Three servo motors stand behind a plate on a robot's elbow and need a cover against scale and spray, 400 a year. Measure from the forearm's axis and the plate's front face.

The plate is 12 mm thick and reaches 110.5 mm left, 72.5 right, 103.5 up and 73.5 down. Each side edge has M4 threads 6 mm back, at 20 below and 60 above. The motors end 221 mm back. Cover the joint for 50 mm ahead of the plate too, but clear a round boss on the right: radius 88, axis 62 ahead and 130 below. A stop block on the lower arm swings past on that side, 76 right of the forearm's axis and up to 125 from the boss's.

A separate panel closes floor and rear, 233 mm back. It takes M4 screws on both sides, 220 back, at 48 below and 76 above; on the right it rises to 64.5 below. A cable duct sits on top, on four M4 screws, 90 x 51 mm apart, over a 66 x 28 mm cable opening. The left side takes two M12 air couplings and a 12 mm grommet.

The plate already has the cover's section, so the cover is a channel that slides over it from behind: a flat top and two walls folded down. I laser it from 1.5 mm DC01, bend it to a 1.5 mm radius, and paint it. Two bends need no welding, and both ends stay open for the motors.

It is 183 mm wide inside, to lie on the plate's edges, and 283 mm long, which gives the 50 mm of overlap ahead. The left wall goes down to 75 mm below the axis. The right one stops at 64, where the panel's edge takes over, and steps up toward the front to clear the boss by at least 4 mm. Its outside, at 74, clears the stop block by 2 mm.

Screw holes are 4.5 mm. The duct's four holes are 5.4 mm, for clinch nuts, because nobody can hold a nut inside. The right wall also has a hole for an earth stud; the spot round it is kept free of paint inside, so that the earth makes contact. Cut edges are brushed to 0.3 mm so that paint holds on them.

The part in OpenSCAD (millimetres):

```openscad
// Motor cover. The origin lies on the forearm's axis, 62 mm ahead of the plate's front face; x points forward, y left (near; far is right), z up.

$fn = 96;
eps = 0.01;

CLEARANCE = 4.5;  // for M4
EARTH_STUD = 5;
COUPLING_HOLE = 12.2;
CASE_BACK = -62;
MOTOR_PLATE_THICK = 12;

COVER_FRONT = -12;
COVER_BACK = -295;
COVER_NEAR = 112;
COVER_FAR = -74;
COVER_TOP = 105;
COVER_LOW = -75;
SHEET = 1.5;
BEND_R = 1.5;
EDGE_BREAK = 0.3;
FAR_WALL_LOW = -64;  // a lip of the floor closes the rest
COVER_NOTCH = [[COVER_FRONT, -36], [-58, -53], [-68, FAR_WALL_LOW]];  // round the boss on the right
COVER_SCREWS_UP = [-48, 76];
CLINCH = 5.4;
COVER_SCREWS_X = [CASE_BACK - MOTOR_PLATE_THICK / 2, COVER_BACK + 13];
COUPLINGS_AT = [[-221, 66], [-185, -35]];  // the couplings serve other tools
VALVE_GROMMET_AT = [-262, 16];
GROMMET_HOLE = 12;
COVER_STUD_AT = [-250, 10];
DUCT_X = [-236, -122];
DUCT_Y = -38;
DUCT_INSIDE = [32, 18];
DUCT_SLOT = [66, 28];
DUCT_SLOT_X = -186;
DUCT_SCREWS = [for (x = [DUCT_X[0] + 12, DUCT_X[1] - 12], way = [-1, 1])
    [x, DUCT_Y + way * (DUCT_INSIDE[0] / 2 + SHEET + 8)]];
COVER_SCREWS = [for (x = COVER_SCREWS_X, z = x > -100 ? [-20, COVER_SCREWS_UP[1] - 16] : COVER_SCREWS_UP)
    [x, z]];

// The space inside the bent sheet, in (y, z), grown toward its outer skin.
// It runs on below the walls, which are trimmed later.
module section(grow) {
    hull() {
        for (y = [COVER_FAR + SHEET + BEND_R, COVER_NEAR - SHEET - BEND_R])
            translate([y, COVER_TOP - SHEET - BEND_R]) circle(BEND_R + grow);
        translate([COVER_FAR + SHEET - grow, COVER_LOW - 5 + grow])
            square([COVER_NEAR - COVER_FAR - 2 * SHEET + 2 * grow, 10]);
    }
}

module along(from, to, grow) {
    translate([from, 0, 0]) rotate([90, 0, 90])
        linear_extrude(to - from) section(grow);
}

// The bent sheet, with the edges of both ends broken.
module bent_sheet() {
    difference() {
        hull() {
            along(COVER_BACK, COVER_FRONT, SHEET - EDGE_BREAK);
            along(COVER_BACK + EDGE_BREAK, COVER_FRONT - EDGE_BREAK, SHEET);
        }
        along(COVER_BACK - 1, COVER_FRONT + 1, 0);
        hull() {
            along(COVER_BACK - 2 * eps, COVER_BACK - eps, EDGE_BREAK + eps);
            along(COVER_BACK + EDGE_BREAK, COVER_BACK + EDGE_BREAK + eps, 0);
        }
        hull() {
            along(COVER_FRONT - EDGE_BREAK - eps, COVER_FRONT - EDGE_BREAK, 0);
            along(COVER_FRONT + eps, COVER_FRONT + 2 * eps, EDGE_BREAK + eps);
        }
    }
}

// Cuts through a sheet that lies just below z = 0.
module punch() {
    translate([0, 0, -SHEET - 1]) linear_extrude(SHEET + 2) children();
}

// The same for a convex shape, with the edges broken at both skins.
module punch_broken() {
    punch() children();
    translate([0, 0, -SHEET / 2])
        for (side = [0, 1]) mirror([0, 0, side]) hull() {
            translate([0, 0, SHEET / 2 - EDGE_BREAK - eps])
                linear_extrude(eps) children();
            translate([0, 0, SHEET / 2 + eps])
                linear_extrude(eps) offset(delta = EDGE_BREAK + eps) children();
        }
}

module discs(points, d) {
    for (p = points) translate(p) circle(d = d);
}

module oblong(wide, high, corner) {
    offset(r = corner) square([wide - 2 * corner, high - 2 * corner], center = true);
}

// All below a level, over the whole length of the cover.
module below(level) {
    translate([COVER_BACK - 5, COVER_LOW - 15])
        square([COVER_FRONT - COVER_BACK + 10, level - COVER_LOW + 15]);
}

// The slopes of the notch, run on past the wall's front and low edges.
module notch() {
    front = 2 * COVER_NOTCH[0] - COVER_NOTCH[1];
    back = COVER_NOTCH[2] + 2 * (COVER_NOTCH[2] - COVER_NOTCH[1]);
    polygon([front, COVER_NOTCH[1], back, [front[0], back[1]]]);
}

module near_cuts() {
    punch() {
        discs(COVER_SCREWS, CLEARANCE);
        discs(COUPLINGS_AT, COUPLING_HOLE);
        discs([VALVE_GROMMET_AT], GROMMET_HOLE);
    }
    punch_broken() below(COVER_LOW);
}

module far_cuts() {
    punch() {
        discs(COVER_SCREWS, CLEARANCE);
        discs([COVER_STUD_AT], EARTH_STUD);
    }
    punch_broken() below(FAR_WALL_LOW);
    punch_broken() notch();
}

module top_cuts() {
    punch() discs(DUCT_SCREWS, CLINCH);
    translate([DUCT_SLOT_X, DUCT_Y, 0])
        punch_broken() oblong(DUCT_SLOT[0], DUCT_SLOT[1], DUCT_SLOT[1] / 2 - 1);
}

difference() {
    bent_sheet();
    translate([0, COVER_NEAR - SHEET, 0]) rotate([90, 0, 0]) near_cuts();
    translate([0, COVER_FAR, 0]) rotate([90, 0, 0]) far_cuts();
    translate([0, 0, COVER_TOP]) top_cuts();
}
```
